This is the pressure tube of a 50 mm bore pneumatic cylinder, 197 mm between its end faces, of which 10,000 are needed a year. Each end takes a cap with a 49.85 mm spigot 6 mm long, whose O-ring lies 2.7 to 4.7 mm from the end face, and four M8 screws on a 46.5 mm square that reach 20 mm in. A greased piston with polyurethane lip seals, 51.2 mm across when free, enters from the end and must run 5 million cycles; a magnet in it works drop-in switches, which need a T-slot 6.4 mm wide and 4.5 mm deep with a 5.3 mm mouth. Pressure is 10 bar, with peaks of 27 bar, and everything must stay within a 72 mm square.

A constant section with slots and screw ribs calls for an extrusion, here in 6063-T6. Cold drawing over a plug finishes the bore, so no cutting tool touches the surface that the seals run on. Anodising follows.

The tube is 55.6 mm outside. At the slots the wall is still about 2.8 mm, so 27 bar gives 2.7 × 25 / 2.8 = 24 MPa. Two slots on each of two opposite sides sit 14.9 mm from the middle, beside the corner ribs, which thicken the wall there. The profile is 59 mm wide.

The ribs are 12.5 mm across, with 6.8 mm holes over the full length, tapped M8 for 23 mm at each end: 3 mm more than the screws reach.

Each mouth opens to 52.5 mm over 2.2 mm. That lets in the 51.2 mm lips and ends before the cap's O-ring, which therefore seals on the straight bore.

The part in build123d (millimetres):

```python
"""Barrel."""

from math import hypot, sqrt
from build123d import *

BORE = 50
STROKE = 150
BODY_LEN = 106 + STROKE  # over both caps
MOUNT_SQUARE = 46.5  # between the screws' axes
MOUNT_THREAD = 8
CAP_LEN = 29.5
BARREL_LEN = BODY_LEN - 2 * CAP_LEN
TUBE_D, BARREL_WIDTH, BARREL_WEB = 55.6, 59, 11
BARREL_RIB = BARREL_WIDTH - MOUNT_SQUARE
SLOT_AT, SLOT_MOUTH, SLOT_WIDTH, SLOT_DEPTH, SLOT_LIP = 14.9, 5.3, 6.4, 4.5, 1.4  # for standard T-slot cylinder switches
SLOT_WALL_AT = 10.1  # from the middle to where the wall beside each slot begins
TAP_DRILL, BARREL_TAP_DEPTH = 6.8, 23
LEAD_IN = (1.25, 2.2)  # across and along: a mouth of 52.5 for piston seals whose free lips stand at 51.2


def section(points):
    """A half section in the XZ plane, to be revolved about Z."""
    with BuildSketch(Plane.XZ) as half:
        Polygon(*[p[:2] for p in points], align=None)
        for r, z, corner in (p for p in points if len(p) == 3):
            fillet(half.vertices().sort_by_distance((r, z, 0))[0], corner)
    return half.sketch


def barrel_outline():
    """The extrusion's outside: a tube with four corner ribs, and two switch slots on each of two opposite sides."""
    face, corner = BARREL_WIDTH / 2, MOUNT_SQUARE / 2
    with BuildSketch() as profile:
        Circle(TUBE_D / 2)
        with GridLocations(MOUNT_SQUARE, MOUNT_SQUARE, 2, 2):
            Circle(BARREL_RIB / 2)
        with PolarLocations(0, 2, start_angle=45, angular_range=180):
            Rectangle(MOUNT_SQUARE * sqrt(2), BARREL_WEB)
        with GridLocations(corner + SLOT_WALL_AT, 2 * face - BARREL_RIB, 2, 2):
            Rectangle(corner - SLOT_WALL_AT, BARREL_RIB)
        fillet([v for v in profile.vertices() if abs(hypot(v.X, v.Y) - TUBE_D / 2) < 0.01 and abs(v.Y) > 1], 1.5)
        with GridLocations(2 * SLOT_AT, 2 * face - SLOT_LIP - SLOT_DEPTH, 2, 2):
            RectangleRounded(SLOT_WIDTH, SLOT_DEPTH - SLOT_LIP, 0.5, mode=Mode.SUBTRACT)
        with GridLocations(2 * SLOT_AT, 2 * face, 2, 2):
            Rectangle(SLOT_MOUTH, SLOT_DEPTH, mode=Mode.SUBTRACT)
        fillet([v for v in profile.vertices() if abs(abs(v.Y) - face) < 0.01 and abs(v.X) < corner - 1], 0.5)
    return profile.sketch


outline, (across, along) = barrel_outline(), LEAD_IN
with BuildPart() as barrel:
    extrude(outline, amount=BARREL_LEN)
    mouth = [(0, 0), (BORE / 2 + across, 0), (BORE / 2, along)]
    revolve(section([*mouth, *[(r, BARREL_LEN - z) for r, z in reversed(mouth)]]), Axis.Z, mode=Mode.SUBTRACT)
    with Locations(Plane.XY.offset(BARREL_LEN), Plane.XY.rotated((180, 0, 0))), GridLocations(MOUNT_SQUARE, MOUNT_SQUARE, 2, 2):
        CounterBoreHole(TAP_DRILL / 2, MOUNT_THREAD / 2, BARREL_TAP_DEPTH, BARREL_LEN / 2 + 1)

result = barrel.part
```
